Petrol for a survey drone, about 15 litres, has to share the middle of the body with a parachute tub. From the middle of the tank's floor, the room is 300 mm wide, 160 mm high and 600 mm long, less its upper long edges, where the drone's curved back cuts off up to 26 mm inward and 34 mm down on each side; the tub, 204 x 290 mm, hangs into it from above, centred 5 mm ahead, with its underside 36 mm above the floor. The filler ends 218 mm up and 250 mm ahead, in a collar whose O-ring seals on 44 mm and is pushed on from above. A 10 mm outlet leaves the rear face 30 mm up and 105 mm to the right, and a 16 mm level sender enters the top 60 mm left and 258 mm behind. Two 25 mm straps, 210 mm behind and 190 mm ahead, and pads at both ends hold it against 1.1 kN. Forty a year.

A hollow shape with a deep pocket, at 40 a year, points to rotational moulding: its tools are cheap, and the tank has no seam to leak. HDPE bears petrol. The wall is 2.5 mm.

The body is 292 x 590 x 154 mm, with its upper long edges at R50 to lie under the drone's back. A well of 212 x 298 mm clears the tub by 4 mm all round and below. Two degrees of draft and an R8 rim let the tool out and keep the wall even. The edge round the well's floor is R4: at R2 the wall would come out thin there, and R4 still clears the tub by 4 mm. Of the outer 26.5 litres, the well with its draft takes 8.0; walls, rounded edges and grooves leave about 15.8, so a fill of 15 leaves 5% for the petrol to expand. The well also breaks up the fuel's free surface.

Two grooves, 30 mm wide and 4 mm deep, seat the straps and stiffen the flat sides.

The neck is 44 mm outside. Its last 5 mm taper at 15 degrees and end in R1, so the O-ring slides on without being cut. Filler, outlet and sender holes are opened after moulding.

The part in CadQuery (millimetres):

```python
"""Fuel tank."""

import math
import cadquery as cq

PLY = 4
DECK_Z = 52
DECK_TOP = DECK_Z + PLY / 2
CHUTE_BAY = (-50, 260, 224)
CHUTE_FLOOR_Z = 90
CORNER = 14
LANDING = 12
BAY_WALL = 2
TANK_Y, TANK, TANK_R, TANK_TOP_R, TANK_WALL, TANK_BANDS, BAND_W, BAND_DEEP = 100, (292, 590, 154), 15, 50, 2.5, (-210, 190), 30, 4  # 15 litres
WELL_GAP, WELL_DRAFT, WELL_R = 4, 2, 8  # the parachute's tub hangs in a well of the tank, which also stills the fuel
SENDER_AT, SENDER_D = (-60, -158), 16
FILLER_Y, FILLER_D, FILLER_BORE, FILLER_Z, FILLER_FOOT, OUTLET = 350, 44, 36, 272, 6, (105, 30)
FILLER_LEAD, FILLER_LEAD_ANGLE, FILLER_LEAD_R = 5, 15, 1  # the neck's tapered, rounded end leads the collar's O-ring on (ISO 3601-2)


def rounded(width, length, radius):
    return cq.Sketch().rect(width, length).vertices().fillet(radius).reset()


def opening(bay, grow=0):
    rear, front, width = bay
    outline = rounded(width + 2 * grow, front - rear + 2 * grow, max(CORNER + grow, 4))
    return outline.moved(cq.Location(cq.Vector(0, (rear + front) / 2, 0)))


def tank_section(deep):
    return (
        cq.Sketch()
        .rect(TANK[0] - 2 * deep, TANK[2] - 2 * deep)
        .vertices(">Y")
        .fillet(TANK_TOP_R - deep)
        .reset()
        .vertices("<Y")
        .fillet(TANK_R + 1 - deep)
        .reset()
    )


def filler_neck(wall):
    """The neck's outside, or what lies that far inside it, standing on the tank's middle plane."""
    radius, top, angle = FILLER_D / 2 - wall, FILLER_Z - DECK_TOP - TANK[2] / 2 - wall, math.radians(FILLER_LEAD_ANGLE)
    lead = FILLER_LEAD - wall * (1 - math.tan(angle / 2))
    neck = (
        cq.Workplane("XZ")
        .polyline([(0, 0), (radius, 0), (radius, top - lead), (radius - lead * math.tan(angle), top), (0, top)])
        .close()
        .revolve(360, (0, 0, 0), (0, 1, 0))
    )
    if wall < FILLER_LEAD_R:
        neck = neck.edges("%CIRCLE and (not <Z)").fillet(FILLER_LEAD_R - wall)
    return neck


def tank_solid(wall):
    """The tank's outside, or what lies that far inside it; its origin is its middle."""
    width, length, height = TANK
    reach = BAND_W / 2 + 2 * (BAND_DEEP + 1)
    stations = ((-reach, wall - 1), (-BAND_W / 2, wall + BAND_DEEP), (BAND_W / 2, wall + BAND_DEEP), (reach, wall - 1))
    core = (
        cq.Workplane("XZ")
        .placeSketch(*[tank_section(deep).moved(cq.Location(cq.Vector(0, 0, y))) for y, deep in stations])
        .loft(ruled=True)
    )
    groove = cq.Workplane("XY").box(width + 10, 2 * reach - 1, height + 10).cut(core)

    floor = (0, -TANK_Y, CHUTE_FLOOR_Z - WELL_GAP - wall - DECK_TOP - height / 2)
    well = (
        cq.Workplane("XY", origin=floor)
        .placeSketch(opening(CHUTE_BAY, BAY_WALL - LANDING + WELL_GAP + wall))
        .extrude(height, taper=-WELL_DRAFT)
        .faces("<Z")
        .edges()
        .fillet(WELL_GAP + wall)  # any sharper, and the wall would come out thin here
    )

    rear, front, _ = CHUTE_BAY
    well_rim = cq.selectors.BoxSelector(
        (-width / 2, rear - TANK_Y - 10, height / 4),
        (width / 2, front - TANK_Y + 10, height / 2 + 1),
    )
    tank = (
        cq.Workplane("XZ", origin=(0, length / 2 - wall, 0))
        .placeSketch(tank_section(wall))
        .extrude(length - 2 * wall)
        .faces("<Y or >Y")
        .edges()
        .fillet(TANK_R - wall)
        .cut(well)
        .edges(well_rim)
        .fillet(WELL_R - wall)
    )
    for y in TANK_BANDS:  # grooves that stiffen it and seat its straps
        tank = tank.cut(groove.translate((0, y, 0)))
    neck_foot = cq.selectors.NearestToPointSelector((0, FILLER_Y - TANK_Y, height / 2 - wall))
    return (
        tank.union(filler_neck(wall).translate((0, FILLER_Y - TANK_Y, 0)))
        .edges(neck_foot)
        .fillet(FILLER_FOOT + wall)
    )


FILLER_AT = (0, FILLER_Y - TANK_Y, FILLER_Z - DECK_TOP - TANK[2] / 2)
OUTLET_AT = (OUTLET[0], -TANK[1] / 2, OUTLET[1] - TANK[2] / 2)
OUTLET_D = 10
SENDER = (SENDER_AT[0], SENDER_AT[1] - TANK_Y, TANK[2] / 2)

result = (
    tank_solid(0)
    .cut(tank_solid(TANK_WALL))
    .cut(cq.Workplane("XY", origin=FILLER_AT).cylinder(10, FILLER_BORE / 2))
    .cut(cq.Workplane("XZ", origin=OUTLET_AT).cylinder(10, OUTLET_D / 2))
    .cut(cq.Workplane("XY", origin=SENDER).cylinder(10, SENDER_D / 2))
)
```
